Two cable conduits run up the middle of a robot's turning axis, beside a gear that spins at about 700 rpm. This part keeps them apart and holds the grease in; 200 are needed a year. Heights are from the joint between base and reducer, z = 0, upwards; mm.
- Base, below: recess Ø109, 6 deep, then a bore Ø100, 24 long. The part stands still in it.
- Reducer flange, z 0 to 36: bore Ø101, to be sealed with an O-ring of 3 mm cord.
- Spinning sleeve and gear above: bore Ø106.
- Lip seal for Ø100 in the turret, touching near z 170, turning ±180°.
- Turret's bore Ø106 ends at z 184; the conduits must not touch its edge.
- The conduits wind round each other and fill Ø85.

Inside, Ø85 of moving conduit needs a little air, so the bore is 88. Outside, the lip seal wants 100. That leaves a wall of 6, and 4.1 under the O-ring groove.

The foot is turned 0.08 over the base's bore and pressed in over 14 mm, so it can't turn with the seal's drag. A collar of Ø108 × 6 fills the recess and is shut in under the reducer's flange, so the tube can't climb either. The O-ring groove sits at z 10, well inside the flange's bore.

The tube ends at z 190, 6 above the turret's bore, so the conduits lean on its own chamfered mouth and never on a turning edge. It clears the spinning sleeve by 3 all round. Every feature is round, so the whole shape comes off a lathe. The seal's track needs more: C45 as turned is too soft for the lip, and its fine spiral can pump grease past it. So from z 160 to 186 the outside is induction-hardened to at least 45 HRC, then plunge-ground to Ra 0.2 to 0.8 µm.

CAD program (CadQuery, mm):

```python
"""J1 guard tube."""

import cadquery as cq

SLIP = 0.04  # a spigot under its bore
TUBE_PRESS = 0.08  # a guard tube over its seat
LEAD = 1  # lead-in chamfer of bores and spigots
O_RING, O_GROOVE = 3, 4  # cord of the rings on the reducers' spigots and the guard tubes, and the width of their grooves
SQUEEZED = 0.8  # what is left of a seal's height when it is fitted
TUBE1 = (100, 88, 190)
COLLAR_T, COLLAR_STEP, TUBE_TAIL = 6, 4, 14
TUBE_PLAY, TUBE_RING_Z = 1, 10  # a guard tube under the reducer's bore, and its O-ring past the collar


def oblong(u0, u1, v0, v1):
    return [(u0, v0), (u1, v0), (u1, v1), (u0, v1)]


def lathed(profile):
    """A profile (r, z) revolved about z."""
    return cq.Workplane("XZ").polyline(profile).close().revolve(360, (0, 0, 0), (0, 1, 0))


def tube_profile(tube):
    """Cable guard tube. Its collar, under z = 0, is shut in between a link and the reducer's output."""
    r, bore, length = tube[0] / 2 - SLIP / 2, tube[1] / 2, tube[2]
    seat, tail = (tube[0] + TUBE_PRESS) / 2, -COLLAR_T - TUBE_TAIL
    return [(bore + 1.5, tail), (seat - LEAD, tail), (seat, tail + LEAD), (seat, -COLLAR_T), (r + COLLAR_STEP, -COLLAR_T), (r + COLLAR_STEP, 0), (r, 0),
            (r, length - 4), (r - 1.5, length), (bore + 1.5, length), (bore, length - 1.5), (bore, tail + 1.5)]


def tube_groove_floor(tube):
    return (tube[0] + TUBE_PLAY) / 2 - SQUEEZED * O_RING


tube = TUBE1

piece = lathed(tube_profile(tube))
piece = piece.cut(lathed(oblong(tube_groove_floor(tube), tube[0], TUBE_RING_Z - O_GROOVE / 2, TUBE_RING_Z + O_GROOVE / 2)))

result = piece
```
